- An insulating sleeve on a cable plug's live socket. It guards the socket from a 12 mm test finger and tells the pole: this plug must enter a receptacle with twelve keyways, and a later five-key plug must not.
- Datum: the sleeve's foot, heights toward the receptacle.
- Socket: 9.3 mm across, top at 9.6 mm, with a groove of 8.5 mm from 2 to 4 mm. The plug turns through 360° while the sleeve stands still in the receptacle.
- Pin: 6 mm, enters along the axis.
- Receptacle: 12.6 mm across the keyways and 11.5 mm between the lands, which are 1.3 mm wide. They start in points at 1.3 mm; the cavity ends at 14.4 mm.
- An O-ring on a 10.6 mm spigot lies under the foot, in a 13 mm bore. The sleeve must keep it on when the plug is pulled.
- V-0, −40 to 125 °C, 100,000 a year, pressed on once.

The sleeve has to snap over a metal socket and then turn on it, so it is moulded in unfilled V-0 polyamide 6, which gives more than a glass-filled grade. Its 9.55 mm bore leaves about 0.1 mm all round.

Two ramped hooks, 3 mm wide, reach 0.35 mm into the socket's groove. The thin wall springs oval to let them pass, and their square backs then hold. The mould forms those backs through windows in the front face, so nothing is stripped off a core.

Four keys at 90° match every third of twelve keyways. They are 1.1 mm wide behind their points, which turn the sleeve by 15° at most to find a way in. Five keys at 72° would hit the lands.

The sleeve is 13.8 mm long. In its front 4 mm only a 6.2 mm hole and the two narrow windows are open, so a finger stays about 3 mm from the socket. The foot widens to 12.3 mm to hold the O-ring.

The model, in build123d:

```python
"""Nose."""

from math import radians, tan
from build123d import *

DRAFT = 0.6
PLAY = 0.15
ON_BASE = (Align.CENTER, Align.CENTER, Align.MIN)
MOUTH_D = 13
KEYWAY_R = 6.3
POINT_L = 1.5
PIN_D = 6
SPIGOT_H = 3
SOCKET_D = 9.3
SNAP_D, SNAP_FROM, SNAP_W, HOOK_W = 8.5, 5, 2, 3
NOSE_D = 11.2
NOSE_L = 13.8
KEY_R = KEYWAY_R - PLAY
KEY_W = 1.1
GUARD_L = 4  # insulation in front of the socket, which keeps 3 mm of air to a test finger
NOSE_BORE, HOOK_TOP = SOCKET_D + 0.25, SNAP_FROM + SNAP_W - SPIGOT_H - PLAY
HOOKS = Plane.XZ.rotated((0, 0, 45))


def turned(*points, about=Plane.XY, mode=Mode.ADD):
    """Revolves an outline of (radius, height) points about a plane's normal."""
    with BuildSketch(about.location * Plane.XZ.location) as outline:
        Polygon(*points, align=None)
    return revolve(outline.sketch, Axis(about.origin, about.z_dir), mode=mode)


def drawn(plane, length, *points, mode=Mode.ADD):
    """Extrudes an outline evenly to both sides of its plane."""
    with BuildSketch(plane) as outline:
        Polygon(*points, align=None)
    return extrude(outline.sketch, length / 2, both=True, mode=mode)


def mirrored(points):
    return [*points, *[(-x, y) for x, y in reversed(points)]]


def pointed(point, shoulder, root, width):
    """A rib's outline: it widens from a point to its shoulder, and by its draft from there to its root."""
    return [(0, point), *mirrored([(width / 2, shoulder), (width / 2 + abs(root - shoulder) * tan(radians(DRAFT)), root)])]


def hook_windows():
    """The room from the square backs of the nose's two hooks out through its face."""
    with BuildPart() as room:
        drawn(HOOKS, NOSE_D, *mirrored([(HOOK_W / 2, HOOK_TOP), (HOOK_W / 2 + 0.3, NOSE_L - GUARD_L), (HOOK_W / 2 + 0.35, NOSE_L)]))
        Cone(NOSE_BORE / 2 - 0.03, NOSE_BORE / 2 + 0.1, NOSE_L, align=ON_BASE, mode=Mode.INTERSECT)
    return room.part


r, bore, hole, hook = NOSE_D / 2, NOSE_BORE / 2, PIN_D / 2 + 0.1, SNAP_D / 2 + 0.05
with BuildPart() as part:
    for plane in (Plane.XZ, Plane.YZ):  # four keys, whose points turn the nose into the nearest keyways
        drawn(plane, MOUTH_D, *pointed(NOSE_L - 0.4, NOSE_L - 0.4 - POINT_L, 0, KEY_W))
    Cone(KEY_R, KEY_R - 0.14, NOSE_L, align=ON_BASE, mode=Mode.INTERSECT)
    turned((0, 0), (KEY_R + 0.02, 0), (KEY_R, 1), (r, 1), (r - 0.13, NOSE_L - 0.3), (r - 0.3, NOSE_L), (0, NOSE_L))
    turned((0, 0), (bore + 0.15, 0), (bore + 0.03, 0.3), (bore - 0.06, NOSE_L - GUARD_L), (hole, NOSE_L - GUARD_L),
           (hole + 0.04, NOSE_L - 0.3), (hole + 0.3, NOSE_L), (0, NOSE_L), mode=Mode.SUBTRACT)
    with BuildPart():  # the wall springs oval as two ramped hooks ride into the socket's groove
        turned((bore + 0.1, HOOK_TOP - 1.7), (bore + 0.1, HOOK_TOP), (hook, HOOK_TOP), (hook, HOOK_TOP - 0.6))
        drawn(HOOKS, NOSE_D, *mirrored([(HOOK_W / 2 - 0.1, 0), (HOOK_W / 2, HOOK_TOP)]), mode=Mode.INTERSECT)
    add(hook_windows(), mode=Mode.SUBTRACT)

result = part.part
```
